An antenna pointer stands on a flat rectangular tube, and its two cables should plug in just inside the tube's open end. Design what holds the sockets. Inside, the tube is 130 mm wide and 28.6 mm high. Its lower wall is 4.76 mm thick and has two holes for countersunk M4 x 8 screws from below, 26.5 mm in from the end and 22 mm to each side of the middle.

One socket has an M16 neck and a nut of 19 mm across flats; the other is a TNC jack with a 9.5 mm neck and a 13 mm nut. Both reach 12 mm behind their mounting face and, with their plugs in, 26 mm in front. Plugs are pulled by hand, say 50 N. Five a year.

Stock aluminium angle already has the shape: one leg on the tube's wall, one upright for the sockets. A 60 mm length of 25.4 × 25.4 × 3.2 mm is sawn off and drilled, and it fits under the 28.6 mm ceiling.

The upright stands 10 mm inside the tube, so the plugs' back ends come 16 mm out of the mouth, where fingers can grip them. Both holes are 15 mm up: the larger nut, 21.9 mm over its corners, then clears the lower leg by 0.9 mm. The angle must be the kind with a square inside corner: a root radius over 0.8 mm would hold that nut off the upright. The holes lie 24 mm apart, which leaves about 5 mm between the nuts for a thin spanner.

The lower leg is tapped M4 right through. The screws have 3.2 mm of thread, over four turns, enough for a 50 N pull, and no loose nut has to be held inside the tube.

CAD program (FreeCAD, mm):

```python
"""Socket plate. Holds the pointer's two sockets in the tube's mouth, where a hand reaches their plugs.
x runs into the tube from the upright's front face, which stands 10 mm inside the tube's end; z = 0 is the top of the tube's lower wall."""

import FreeCAD as App
import Part
from FreeCAD import Vector

easy = 0.2
plate_leg = 25.4
plate_wall = 3.175
plate_l = 60
plate_screw_x = 16.5
plate_screw_y = 22
socket_z, socket_y, socket_hole_d, coax_y, coax_d = 15, -10, 16.5, 14, 9.5

plate_screws = [(plate_screw_x, side * plate_screw_y) for side in (-1, 1)]
plate_holes = [(socket_y, socket_hole_d), (coax_y, coax_d + easy)]

foot = Part.makeBox(plate_leg, plate_l, plate_wall, Vector(0, -plate_l / 2, 0))
upright = Part.makeBox(plate_wall, plate_l, plate_leg, Vector(0, -plate_l / 2, 0))
plate = foot.fuse(upright).removeSplitter()

for y, d in plate_holes:
    plate = plate.cut(Part.makeCylinder(d / 2, plate_wall, Vector(0, y, socket_z), Vector(1, 0, 0)))
for x, y in plate_screws:
    plate = plate.cut(Part.makeCylinder(4 / 2, plate_wall, Vector(x, y, 0)))

result = plate
Part.show(result)
```
